If the control of our machining arm fails, a loose slide in the turning turret must run against something solid in the base. Please design that piece.

Take the base's machined top face as datum. The base offers a 60 mm bore, 77 mm deep, through an iron boss. The slide's nose hangs down to 25 mm above the face. Its hollow flanks are cast with 1.2° of draft: their radius is 33 mm at the root, 64 mm above the face, and 33.8 mm at the lower end. A plate passes overhead, with its underside 49 mm above the face.

The blow is 190 kN sideways, from either direction. It is rare, but nothing may loosen afterwards. The space is closed and slightly greasy. We need 40 a year.

The piece has to take 190 kN on a short cantilever and stay in its bore without a fastener that could work loose.

It is a plain stepped pin, turned from 42CrMo4. The head is 66 mm in diameter, to fill the slide's 33 mm hollow. It stands 46 mm high, which leaves 3 mm under the passing plate and lets the nose overlap it by 21 mm.

The nose's draft leans away from the pin toward the bottom, so the nose bears first on the head's upper edge. With the whole load there, 46 mm above the face, the bending moment is 190 × 46 = 8.7 kNm. At the 60 mm shank that gives 8.7 kNm / 21.2 cm³, or about 410 MPa. Mild steel would yield at that, so the pin is of alloy steel, quenched and tempered, which at this size yields at about 650 MPa.

The shank is 75 mm long and ground 0.04 mm over the bore for a press fit. The head's shoulder sets the height on the base's face. Chamfers of 0.8 mm lead the shank in.

CAD program (build123d, mm):

```python
"""Stop pin."""

from typing import NamedTuple
from build123d import *

class Turned(NamedTuple):
    """A round piece from z = start: steps of (diameter, z where the step ends), with the end diameter on a cone."""
    start: float
    outside: tuple
    inside: tuple = ()


LEAD_IN = 0.8
TIGHT = 0.02
STOP_PIN = Turned(-75, ((60 + 2 * TIGHT, 0), (66, 46)))


def outline(corners):
    """A polygon; a corner's third number is its radius, or if negative its chamfer."""
    with BuildSketch() as sketch:
        with BuildLine():
            Polyline([corner[:2] for corner in corners], close=True)
        make_face()
        for x, y, size in (corner for corner in corners if len(corner) == 3):
            (fillet if size > 0 else chamfer)(sketch.vertices().sort_by_distance((x, y, 0))[0], abs(size))
    return sketch.sketch


def spun(corners):
    """The outline of (radius, z) corners, revolved about z."""
    with BuildPart() as body:
        revolve(Plane.XZ * outline(corners), Axis.Z)
    return body.part


def drill(groups):
    """Cuts the holes out of the part that is being built."""
    tools = []
    for holes in groups:
        r, wide = holes.d / 2, max(holes.thread, holes.d) / 2
        corners = [(0, 0.5), (wide, 0.5)]
        if holes.sink:
            corners = [(0, 0.5), (holes.sink_d / 2, 0.5), (holes.sink_d / 2, -holes.sink), (wide, -holes.sink)]
        if holes.mouth:
            corners = [(0, 0.5), (holes.mouth / 2 + 0.5, 0.5), (wide, wide - holes.mouth / 2)]
        if holes.thread:
            corners += [(wide, -holes.thread_depth), (r, -holes.thread_depth)]
        tool = spun([*corners, (r, -holes.depth), (0, -holes.depth - 0.6 * r * (not holes.ream))])
        tools += [holes.at * Pos(*spot) * tool for spot in holes.spots]
    add(tools, mode=Mode.SUBTRACT, clean=False)


def contour(start, steps, side):
    """The (radius, z) corners of a turned outside (side 1) or inside (side -1), with a lead-in on each edge."""
    corners, z0 = [], start
    for k, (d, z1, *taper) in enumerate(steps):
        r, lip = d / 2, d / 2 - side * LEAD_IN
        first, last = (d > 0 and (not 0 <= n < len(steps) or side * (d - steps[n][0]) > 2 * LEAD_IN) for n in (k - 1, k + 1))
        corners += [(lip, z0), (r, z0 + LEAD_IN)] if first else [(r, z0)]
        corners += [(taper[0] / 2, z1)] if taper else [(r, z1 - LEAD_IN), (lip, z1)] if last else [(r, z1)]
        z0 = z1
    return list(dict.fromkeys(corners))


def turned(shape):
    inside = shape.inside or ((0, shape.outside[-1][1]),)
    return spun(contour(shape.start, shape.outside, 1) + contour(shape.start, inside, -1)[::-1])


shape = STOP_PIN
holes = ()
gaps = ()

with BuildPart() as piece:
    add(turned(shape))
    if gaps:
        add(gaps, mode=Mode.SUBTRACT)
    if holes:
        drill(holes)

result = piece.part
```
